The painted aluminium deck of a benchtop soldering robot has an opening for the lines of an optional tip cleaner, and on robots without one it must be closed against flux drips and solder clippings. The opening is 76 mm wide and 36 mm deep with 8.5 mm corner radii, the deck round it is flat, and at least 10 mm of it is wanted as a seal on every side. Nothing stands on the closure, but it gets wiped with cleaning cloths; 150 are needed a year.

The opening carries no load, so an adhesive film is enough and needs no holes in the deck. I cut it by laser from 0.5 mm black PET, which spans the 36 mm gap.

The patch is 105 x 58 mm. Over the opening that leaves 16.5 mm to stick on at the left, 12.5 mm at the right and 11 mm at front and rear, all above the 10 mm asked for. The corners have a 1 mm radius, so a cloth doesn't catch a sharp point and lift it. At the right end of the front edge the outline steps out by 5 mm over a length of 20 mm.

The model, in CadQuery:

```python
"""Deck patch. Black film over the opening for a tip cleaner's lines."""

import cadquery as cq

PATCH_L = 105
PATCH_W = 58
PATCH_T = 0.5

x, y = PATCH_L / 2, PATCH_W / 2
result = (
    cq.Workplane("XY")
    .polyline([(-x, -y), (x - 20, -y), (x - 20, -y - 5), (x, -y - 5), (x, y), (-x, y)])
    .close()
    .extrude(PATCH_T)
    .edges("|Z")
    .fillet(1)
)
```
